A drone's flight controller carries gyroscopes that must be kept from rotor vibration, so it needs a carrier between the board and four soft foam pads. The board is 54 mm square and 1.6 mm thick, with holes for M2.5x6 screws at ±23 mm from its centre in both directions, and connector pins along its edges stand 1.9 mm out of its underside; the pads are 12 mm square and lie flush with the board's corners. It works indoors at room temperature, the board is taken off now and then for repair, and ten are made a year.

Foam cannot take screws, and the board's pins would dig into it, so the tray gives the pads a flat face and the screws something to hold.

It is a frame of the board's own outline, 54 mm square and 1.6 mm thick, with a 30 mm opening. The remaining 12 mm border is exactly as wide as the pads. Four bosses rise to 5.6 mm, which leaves 4 mm between frame and board for pins that need 1.9 mm. Each boss is 7.4 mm across with a 3.5 mm hole for a brass insert, because threads cut in plastic would wear when the board is removed.

Ten a year suit filament printing. PETG is tough enough for this light load, and with the flat side on the bed and bosses up it needs no support.

CAD program (CadQuery, mm):

```python
"""Controller tray."""

import cadquery as cq

M25_INSERT_D = 3.5
FC_W = 54
FC_SCREW = 23
FC_PAD = 12
TRAY_T = 1.6
TRAY_H = 5.6


def corners(length, width):
    return [(sx * length / 2, sy * width / 2) for sx in (1, -1) for sy in (1, -1)]


FC_HOLES = corners(2 * FC_SCREW, 2 * FC_SCREW)

window = (
    cq.Workplane("XY")
    .rect(FC_W - 2 * FC_PAD, FC_W - 2 * FC_PAD)
    .extrude(TRAY_T)
    .edges("|Z")
    .fillet(6)
)
bosses = cq.Workplane("XY").pushPoints(FC_HOLES).circle(3.7).extrude(TRAY_H)

tray = (
    cq.Workplane("XY")
    .rect(FC_W, FC_W)
    .extrude(TRAY_T)
    .edges("|Z")
    .fillet(4)
    .cut(window)
    .union(bosses)
    .faces("<Z")
    .workplane(origin=(0, 0, 0))
    .pushPoints(FC_HOLES)
    .hole(M25_INSERT_D)
)

result = tray
```
